I need a short bracket arm that we can use in seven places on each lathe, 280 a year.

Six of them stick out to the rear from the frame's base rail, a 60 mm square tube, with their tops level with its top. Three carry a shelf with the hydraulic pack and a chiller. Three carry the electrical cabinet, estimated at 480 kg, whose floor ends 357 mm behind the rail. The middle arm may take half of the cabinet, and I can't promise where along the arm it bears.

The seventh lies on the floor of the coolant tank, across and under the chip conveyor. The conveyor's pan is 300 mm wide and its underside is 60 mm above the tank's floor, so the arm has to fill that height. It stands in coolant there.

The conveyor fixes the height at 60 mm, and the base rail has the same height. So the arm is a piece of 60 × 60 × 4 mm tube in S235, sawn square at both ends, welded in place and powder-coated with its weldment.

At 357 mm it reaches the front edge of the cabinet's floor. The same length spans the 300 mm conveyor pan, so one saw setting serves all seven.

The worst case is half the cabinet at the arm's outer end: 240 × 9.81 × 0.357 = 840 N m. The tube's section modulus is about 15,000 mm³, which gives about 56 MPa at the weld. S235 yields at 235 MPa, so the unknown position of the load does no harm.

The arm has no holes. Shelf, cabinet and conveyor rest on its flat top.

CAD program (FreeCAD, mm):

```python
"""Rear arm, in the machine's coordinates: Y to the rear, Z up.
The base rail's rear face is at Y = 1298 and its top at Z = 543; the arm is centred on X = 0."""

import FreeCAD as App
import Part
from FreeCAD import Vector

SHEET = 2
PLATE = 3
REAR_Y = 1300
SILL_Z = 546
TUBE = 60
TUBE_WALL = 4
BASE_RAIL_Z = SILL_Z - PLATE - TUBE / 2
FRAME_Y = REAR_Y - SHEET - TUBE / 2
CABINET_FRONT_Y = 1655


def about(middle, half):
    return middle - half, middle + half


def grown(span, by):
    return span[0] - by, span[1] + by


def prism(a, b, span, radius):
    """A bar along Y over the spans a in X and b in Z, with its long edges rounded."""
    length = span[1] - span[0]
    bar = Part.makeBox(a[1] - a[0], length, b[1] - b[0], Vector(a[0], span[0], b[0]))
    return bar.makeFillet(radius, [e for e in bar.Edges if e.BoundBox.YLength > length / 2])


span = (FRAME_Y + TUBE / 2, CABINET_FRONT_Y)
middle = (0, BASE_RAIL_Z)
size = (TUBE, TUBE)

a, b = about(middle[0], size[0] / 2), about(middle[1], size[1] / 2)
member = prism(a, b, span, TUBE_WALL + 1)
member = member.cut(prism(grown(a, -TUBE_WALL), grown(b, -TUBE_WALL), span, 1))

result = member
Part.show(result)
```
